Two of these a year, for one large camera drone. Each is a straight round rail, 25 mm outside, because the crew's load hangers grip that size. It carries the camera head at the nose, two battery packs at the tail and a hung load between.

Measured from the front end, 38 mm long clamp blocks hold it at 297, 662, 1,073 and 1,378 mm. The camera head's clamps sit at 18 and 202 mm, the battery tray's at 1,477 and 1,617 mm; the last one ends at 1,622 mm. The rail is pushed in from the front through all four blocks, whose bores are 25.2 mm.

In a 3 g landing the head pulls with 105 N at 70 mm and the packs with 132 N at 1,547 mm. The hung load is 4 kg per rail. Outdoor use; keep it light. The ends get plugs made to suit.

The outside diameter is given, so the wall is the main choice. The worst bending is at the front block's face, 278 mm from the end: 105 N × 208 mm = 22 N m. A 25 × 1 mm tube in 7075-T6 has a section modulus of 435 mm³, which gives 50 MPa. That is low for this alloy. A 1.5 mm wall would add about 0.16 kg to each rail for strength it doesn't need.

The length is 1,627 mm, 5 mm past the last tray clamp. I leave the outside plain, with no cross holes or fixed collars, because every block has to slide over it and every clamp grips by friction. The hangers can then also sit anywhere between the blocks. It is sawn from stock tube and anodised black against weather.

CAD program (build123d, mm):

```python
"""Lower rail."""

from build123d import *

TUBE_D = 25
LIGHT_WALL = 1
NOSE_END, TAIL_END = -1002, 625
GIMBAL_BORE = 12
BASE = (Align.CENTER, Align.CENTER, Align.MIN)
X = Vector(1, 0, 0)
Y = Vector(0, 1, 0)


def bore(start, way, d, depth, lead_in=0):
    """A round hole from start along way, with a lead-in at its mouth."""
    with Locations(Plane(start, z_dir=way)):
        Cylinder(d / 2, depth, align=BASE, mode=Mode.SUBTRACT)
        if lead_in:
            Cone(d / 2 + lead_in, d / 2, lead_in, align=BASE, mode=Mode.SUBTRACT)


length = TAIL_END - NOSE_END
d = TUBE_D
wall = LIGHT_WALL
pins = ()
lead_hole = None

with BuildPart() as piece:
    with BuildSketch(Plane.YZ):
        Circle(d / 2)
        Circle(d / 2 - wall, mode=Mode.SUBTRACT)
    extrude(amount=length)
    for x, way, hole_d in pins:
        bore(X * x - way * d / 2, way, hole_d, d)
    if lead_hole:
        bore((lead_hole, 0, 0), Y, GIMBAL_BORE, d)  # cable way

result = piece.part
```
